This shaft winds up two closing springs and then drives a cam. Zero is its left end.

On it sit, all with 20 mm bores: cranks at 0 to 15 and 159 to 174, a cam at 66 to 78, a small cam's hub at 78 to 102 and a pawl carrier at 123.5 to 131.5. These turn with it. Needles run directly on it at 15.5 to 25.5 and 148.5 to 158.5, freewheel sprags at 28.5 to 35, and a chain wheel's bush between small cam and carrier.

Each spring pulls 1,100 N down, 26 mm outside the shaft's end, and the cam is pushed up with 2.7 kN. Torque reaches 45 N m. Seen from the right, anticlockwise from the rear, fixings can be reached at 169° (cranks), 125° (cam), 90° (small cam) and 180° (carrier). It goes in from the right, through the waiting parts. 1,200 a year.

It has to slide through everything from one end, so it is a plain bar, 19.99 across and 174 long, with no shoulder or groove. Needles and sprags run straight on the steel. That calls for a hard skin, so I take 16MnCr5, chamfer and cross-drill it, case-harden it and grind it centreless.

Torque passes through 5 mm spring pins. There are five cross holes: at 7.5 and 166.5 for the cranks, 72 for the cam, 85 for the small cam and 127.5 for the carrier, each along the line where the pin can be driven. The carrier's and cam's pins see the most, 45 N m / 20 mm = 2.3 kN at each side.

Bending is worst at the cam: at most 1,100 N x 46.5 mm + 2,700 N x 51.5 x 81.5 / 133 mm = 136 N m. The 5 mm hole leaves 450 mm³, so the nominal stress is about 300 MPa at most. The hole's edge about doubles it, to some 600 MPa. The holes are drilled before hardening, so their edges have the hard skin too, and that yields only far above this.

The model, in FreeCAD:

```python
"""Charging shaft. Its left end, the brief's zero, is at z = 26; x points to the rear and y up."""

import math
import FreeCAD as App
import Part
from FreeCAD import Vector


def polar(radius, angle):
    a = math.radians(angle)
    return Vector(radius * math.cos(a), radius * math.sin(a), 0)


def heading(way):
    return math.degrees(math.atan2(way.y, way.x))


TRACK = 0.01
CAMSHAFT = Vector(70, 268, 0)
CAMSHAFT_D = 20
CRANK_X = (26, 185)
CRANK_T = 15
ANCHOR = Vector(20, 20, 0)
SPRING_WAY = heading(CAMSHAFT - ANCHOR)
CAM_X = 92
CAM_T = 12
CAM_MID = CAM_X + CAM_T / 2
CARRIER_X = 149.5
CARRIER_T = 8
CAMSHAFT_PINS = [(CRANK_X[0] + CRANK_T / 2, SPRING_WAY + 90), (CAM_MID, 125), (CARRIER_X + CARRIER_T / 2, 180), (CRANK_X[1] + CRANK_T / 2, SPRING_WAY + 90)]
FLAG_CAM_PIN = (111, 90)
CAM_PIN_D = 5


def lathed(*profile):
    """A round piece from its outside (radius, z), rising."""
    corners = [(0, profile[0][1]), *profile, (0, profile[-1][1])]
    points = [Vector(r, 0, z) for r, z in corners]
    section = Part.Face(Part.makePolygon(points + points[:1]))
    return section.revolve(Vector(0, 0, 0), Vector(0, 0, 1), 360)


def shaft(diameter, start, end, play):
    r = (diameter - play) / 2
    return lathed((r - 0.5, start), (r, start + 0.5), (r, end - 0.5), (r - 0.5, end))


def cross_drilled(piece, diameter, *holes, reach=22):
    """The piece with holes (z, direction) through its axis, for spring pins."""
    for z, angle in holes:
        start = Vector(0, 0, z) - polar(reach, angle)
        piece = piece.cut(Part.makeCylinder(diameter / 2, 2 * reach, start, polar(1, angle)))
    return piece


result = cross_drilled(shaft(CAMSHAFT_D, CRANK_X[0], CRANK_X[1] + CRANK_T, TRACK), CAM_PIN_D, *CAMSHAFT_PINS, FLAG_CAM_PIN)
Part.show(result)
```
